A battery block of about 30 kg slides endways into a steel case and rests on two parallel supports, each of which passes its half of the weight to steel frames at both ends, 509.18 mm apart. From the support's mid-length and centre line on the case floor, dimples at x ±231 mm, 2 mm off the line, rise 5 mm and are 47 mm across; the frames' openings begin 13.1 mm up, and the block must slide in over that edge; M6 bolts come down at x -246.25 and +180.25, 31.5 mm to each side, reach 8.5 mm below the block's feet and need 10 mm square nuts. The floor is free for 52 mm on one side of the line and 71 mm on the other, one of the pair also carries a small cable anchor on top at x 242, and 60,000 a year are coated with the case.

The support has to bridge the dimples and stay stiff from frame to frame, so it is a hat section, folded from 1.52 mm DC01 steel that welds to the case.

- **Height, 14 mm:** its top stands 0.9 mm above the lower edge of the frames' openings, so the block does not catch as it slides in. The bolts end 5.5 mm above the floor.
- **Width, 80 mm:** the hollow clears the 47 mm dimples. At 31.5 mm from the centre line the square nuts end just before the bends, so the bolts pull close to the legs and not on the middle of the top.
- **Flanges, 11 mm:** room for spot welds, ending 1 mm inside the free floor on its narrower side.

Half the block is 147 N. Even as a point load at mid-span it gives 147 x 509 / 4 = 18.7 N m, or 37 MPa on a section modulus of about 500 mm3. The section is symmetrical, so one part serves both sides.

The model, in build123d:

```python
"""Rail. Straddles the dimples and carries the cells' weight to both end frames, which butt against it."""

from build123d import *

def corners(length, width):
    return [(i * length / 2, j * width / 2) for j in (-1, 1) for i in (-1, 1)]


CLEAR = {3: 3.2, 4: 4.5, 5: 5.5, 6: 6.6}
WIDTH = 536
SHEET = 0.91
COVER_T = 9
FRAME_T = 1.21
END_SEALED = 3.2
FRAME_X = WIDTH / 2 - COVER_T - END_SEALED
INSIDE_L = 2 * (FRAME_X - FRAME_T)
CELLS = 16
CELL_T = 22
SPACER_FITTED = 1.5
END_T = 1
PITCH = CELL_T + SPACER_FITTED
ROW_L = CELLS * PITCH - SPACER_FITTED + 2 * END_T
BLOCK_X = -33
PLATE_T = 12
BLOCK_L = ROW_L + 2 * PLATE_T
RAIL_SIZE = (INSIDE_L, 80)
RAIL_H = 14
RAIL_T = 1.52
RAIL_FLANGE = 11
RAIL_R = 1.5
RAIL_BOLT_PITCH = 63
FOOT_BOLT_X = 13
RAIL_HOLES = [(BLOCK_X + x, y) for x, y in corners(BLOCK_L + 2 * FOOT_BOLT_X, RAIL_BOLT_PITCH)]  # close to the rail's legs


def hat(length, width, thickness=SHEET, holes=()):
    leg, low, high = (width - thickness) / 2, thickness / 2, RAIL_H - thickness / 2
    toe = width / 2 + RAIL_FLANGE
    with BuildPart() as section:
        with BuildLine(Plane.YZ) as middle:
            FilletPolyline((-toe, low), (-leg, low), (-leg, high), (leg, high), (leg, low), (toe, low), radius=RAIL_R + thickness / 2)
        with BuildSketch(Plane.XZ.offset(toe)), Locations((0, low)):
            Rectangle(length, thickness)
        sweep(path=middle.line)
        if holes:
            with Locations(*holes):
                Hole(CLEAR[6] / 2)
    return section.part


result = hat(*RAIL_SIZE, RAIL_T, RAIL_HOLES)
```
